At a robot's elbow the tail of a servo motor, at most 78 mm square, stands 70 mm out of the housing's milled side and needs shelter from dust, oil mist and knocks. Measured from the motor's axis, the housing's opening has a radius of 66 mm and runs into a bay of 29 mm radius, centred 68 mm forward and 12 mm up. The milled face reaches out to a radius of 80 mm round the motor's axis and 50 mm round the bay's centre. The encoder's plug points forward into that bay; its tip is 39 mm from the axis and 58 mm above the face, and it needs 45 mm ahead of it to be pulled. M4 threads lie at (0, 73), (0, -73), (-73, 0), (86, 51) and (98, -18) mm, forward and up. The elbow moves at up to 170°/s, so weight counts. Yearly need: 400.

The cover is a light cup that follows two shapes, the square motor and the round bay for its plug. Sand-cast A356 does this in one piece, with its rim faced afterwards.

The hood is 126 mm square with 34 mm corners, and swells to a 33 mm radius over the bay. With 4 mm walls it is 82 mm deep inside, 12 mm more than the motor's tail. About 53 mm lies free ahead of the encoder plug, in which its lead turns down into the housing. The plug is pulled with the cover off, when nothing stands ahead of it, so the motor stays in place.

The sides have 2° of draft and the crown a 16 mm radius, so the pattern draws and no sharp edge is left to catch.

A 7 mm flange follows the opening, 80 mm in radius round the motor and 50 mm round the bay. That leaves a land for a bead of sealant, about 9 mm wide at the hood's corners and wider elsewhere. The five screws sit on spot-faced seats, which leave 6 mm under their heads.

The model, in FreeCAD:

```python
"""J3 motor cover. The motor's axis is z, and the faced rim lies on z = 0; x points forward and y down."""

import math
import FreeCAD as App
import Part
from FreeCAD import Vector

STOCK = 3  # machining allowance on castings
DRAFT = 1.5  # degrees
CLEARANCE = {3: 3.4, 4: 4.5, 5: 5.5, 6: 6.6, 8: 9, 10: 11, 12: 13.5}
COUNTERBORE = {3: 6.5, 4: 8, 5: 9.5, 6: 11, 8: 14, 10: 17.5, 12: 20}


def circle(centre, pcd, count, start=0):
    """The points of a bolt circle."""
    angles = [math.radians(start + 360 * k / count) for k in range(count)]
    return [(centre[0] + pcd / 2 * math.cos(a), centre[1] + pcd / 2 * math.sin(a)) for a in angles]


def clear(at, d, depth, sunk):
    """Clearance holes for screws of size d, whose heads bear at the points, sunk so deep."""
    holes = []
    for p in at:
        shank = Part.makeCylinder(CLEARANCE[d] / 2, depth + 1, p - Vector(0, 0, depth + 1))
        head = Part.makeCylinder(COUNTERBORE[d] / 2, sunk, p)
        holes.append(shank.fuse(head))
    return holes


def corners_of(x0, x1, y0, y1, r):
    """A rounded rectangle, as circles for outline."""
    return [(x0 + r, y0 + r, r), (x1 - r, y0 + r, r), (x1 - r, y1 - r, r), (x0 + r, y1 - r, r)]


def tangents(circles, inset, z):
    """Start, middle and end of the arc on each circle (x, y, r) of an anticlockwise outline."""
    normals = [math.atan2(b[1] - a[1], b[0] - a[0]) - math.acos((a[2] - b[2]) / math.dist(a[:2], b[:2])) for a, b in zip(circles, circles[1:] + circles[:1])]
    arcs = []
    for k, (x, y, r) in enumerate(circles):
        sweep = (normals[k] - normals[k - 1]) % math.tau
        arcs.append([Vector(x + (r - inset) * math.cos(a), y + (r - inset) * math.sin(a), z) for a in (normals[k - 1], normals[k - 1] + sweep / 2, normals[k])])
    return arcs


def outline(circles, inset, z):
    """The wire of arcs on those circles and the tangents between them."""
    arcs = tangents(circles, inset, z)
    edges = []
    for a, b in zip(arcs, arcs[1:] + arcs[:1]):
        edges.append(Part.Arc(*a).toShape())
        edges.append(Part.LineSegment(a[2], b[0]).toShape())
    return Part.Wire(edges)


def boss(circles, height, edge, draft=DRAFT, inset=0):
    """A cast boss that starts at z = -STOCK, drafted, with a round top edge."""
    top = height - STOCK
    shrink = height * math.tan(math.radians(draft))
    part = Part.makeLoft([outline(circles, inset, -STOCK), outline(circles, inset + shrink, top)], True, True)
    return part.makeFillet(edge, [e for e in part.Edges if abs(e.CenterOfMass.z - top) < 1e-3])


ELBOW_HUB = 80
J3_COVER_H = 86
J3_COVER_SIZE = 126
J3_COVER_CORNER = 34
J3_COVER_PCD = 146
BAY_X = 68
BAY_Z = 12
BAY_HOOD = 33
BAY_FLANGE = 50
BAY_SCREW_R = 43
J3_COVER_POINTS = circle((0, 0), J3_COVER_PCD, 4)[1:] + [circle((BAY_X, -BAY_Z), 2 * BAY_SCREW_R, 1, angle)[0] for angle in (-65, 45)]
COVER_FLANGE = 6
COVER_WALL = 4


def j3_hood(wall):
    half = J3_COVER_SIZE / 2
    corners = corners_of(-half, half, -half, half, J3_COVER_CORNER)
    return boss([*corners[:2], (BAY_X, -BAY_Z, BAY_HOOD), *corners[2:]], J3_COVER_H + STOCK - wall, 16 - wall, 2, wall)


def j3_cover_skin():
    flange = boss([(0, 0, ELBOW_HUB), (BAY_X, -BAY_Z, BAY_FLANGE)], COVER_FLANGE + STOCK + 1, 1.5)
    hood = j3_hood(0)
    skin = flange.fuse(hood).removeSplitter()
    # the hood's foot on the top of the flange
    foot = [e for e in skin.Edges if abs(e.CenterOfMass.z - COVER_FLANGE - 1) < 1e-3 and e.distToShape(hood)[0] < 1e-3]
    return skin.makeFillet(3, foot)


face = Part.makeBox(250, 180, 12, Vector(-125, -90, -12))
screws = clear([Vector(x, y, COVER_FLANGE) for x, y in J3_COVER_POINTS], 4, COVER_FLANGE + STOCK, 4)

result = j3_cover_skin().cut(j3_hood(COVER_WALL)).cut(face)
for screw in screws:
    result = result.cut(screw)
result = result.removeSplitter()
Part.show(result)
```
